No bolt may pierce a transformer's yoke, so a tie must pass beneath it and draw the front and rear clamp beams together with 10 kN, in hot oil, for decades. It bears up against a 6 mm pad, 74 mm wide, on the yoke's underside, which at the lower yoke is only 30 mm above the tank floor, and each end passes through a beam's anchor plate whose inner face it crosses 169 mm from the yoke's middle, level with the yoke's underside and at 6° to the horizontal; a bush there has a 16.5 mm bore and a 36 mm flange, and its outer face lies 17 mm beyond the plate's inner face. Packings shrink, so each end needs 10 mm of take-up, and 480 ties are wanted a year.

The tie is a 16 mm S355 rod, threaded M16 at both ends and then bent. At 10 kN the thread's 157 mm² sees 64 MPa.

Its middle runs flat under the pad with 8 mm left to the floor. A straight rod would put the 36 mm bushes 2 mm into the floor, so both legs rise by 6°. The bends lie 33 mm from the middle, still on the pad, and the pull holds the rod up against it with about 1 kN at each.

Each leg is 184 mm long from its bend. That takes it 30 mm past the bush, enough for a 3 mm washer, a 14.8 mm nut and an 8 mm lock nut, with 4 mm over.

The thread is 45 mm long and begins 18 mm inside the nut's seat. After 10 mm of take-up the nut is still 8 mm from the thread's end.

CAD program (CadQuery, mm):

```python
"""Under tie. -y is up; the origin is the middle of the rod's axis, 14 mm below the yoke's underside."""

import math

import cadquery as cq

TIE_D = 16
TIE_BEND = 32
TIE_LEG = 184
TIE_ANGLE = 6
TIE_KNEE = 33
UNDER_TIE = (TIE_KNEE, TIE_ANGLE, TIE_LEG)


def tie(knee, angle, leg):
    """A rod along x whose threaded ends are bent toward -y."""
    c, s = math.cos(math.radians(angle)), math.sin(math.radians(angle))
    tip_x, tip_y = knee + leg * c, -leg * s
    setback = TIE_BEND * math.tan(math.radians(angle / 2))  # knee to the bend's ends
    path = (
        cq.Workplane("XY")
        .moveTo(-tip_x, tip_y)
        .lineTo(-knee - setback * c, -setback * s)
        .tangentArcPoint((-knee + setback, 0), relative=False)
        .lineTo(knee - setback, 0)
        .tangentArcPoint((knee + setback * c, -setback * s), relative=False)
        .lineTo(tip_x, tip_y)
        .wire()
    )
    end = cq.Plane(origin=(-tip_x, tip_y, 0), xDir=(0, 0, 1), normal=(c, s, 0))
    return cq.Workplane(end).circle(TIE_D / 2).sweep(path)


result = tie(*UNDER_TIE)
```
